In an upright slurry pump, two ball bearings sit in a bored housing, and the drive motor is bolted on top. Something has to keep the upper bearing's outer ring from rising, while the shaft coupling turns inside it.

Heights are from the upper face of that bearing.

- Housing bore: 52, the same as the bearing's outside diameter, in bare cast iron.
- The motor's centring boss ends at 54.0 and can take thrust.
- Coupling: 38 across, from 1 to 53, turning at up to 2,200 rpm.
- The bearing's inner ring is 33.6 across and turns as well.
- Thrust: no more than 6.4 kN, which is 2.5 bar over a 180 mm impeller.
- The bearing must not be clamped; it wants some end play, but no more than 0.5.
- Damp air, no paint. It has to come out by hand for service.
- 40 a year.

A plain sleeve fills the space between bearing and motor, and needs no groove or circlip in the housing. It is 53.8 long, which leaves 0.2 of end play under the motor's boss, so tightening the motor never loads the bearing.

Outside it measures 51.9, a slide fit in the 52 bore that comes out by hand. Inside it is 44. That clears the turning coupling by 3 mm all round and keeps well away from the bearing's inner ring.

The wall of nearly 4 mm is ample: 6,400 N over a ring of 595 mm² is 11 MPa.

It is turned from hollow bar, so little metal is cut away, and both faces can be kept square to the bore. 304 will not rust in damp air, but the iron bore can, and its rust would grip the sleeve across a gap of only 0.05. So the sleeve goes in with a film of grease on its outside, renewed at each service. The edges have 0.5 chamfers so that they start easily and raise no burr on the bearing's seat.

CAD program (CadQuery, mm):

```python
"""Bearing sleeve, with its lower face on z = 0.

TOWER_TOP and UPPER_BEARING are heights from the underside of the pump's casing, 216 below the bearing's upper face.
"""

import cadquery as cq

BEARINGS = {6003: (17, 22.8, 35, 10), 6205: (25, 33.6, 52, 15)}  # bore, inner ring, outside, width
PILOT_H = 6
TOWER_TOP = 276
UPPER_BEARING = 201

SLEEVE_Z = UPPER_BEARING + BEARINGS[6205][3] + 0.2
inside = 44
outside = BEARINGS[6205][2] - 0.1
length = TOWER_TOP - PILOT_H - SLEEVE_Z

result = (
    cq.Workplane("XY")
    .circle(outside / 2)
    .circle(inside / 2)
    .extrude(length)
    .edges("%CIRCLE")
    .chamfer(0.5)
)
```
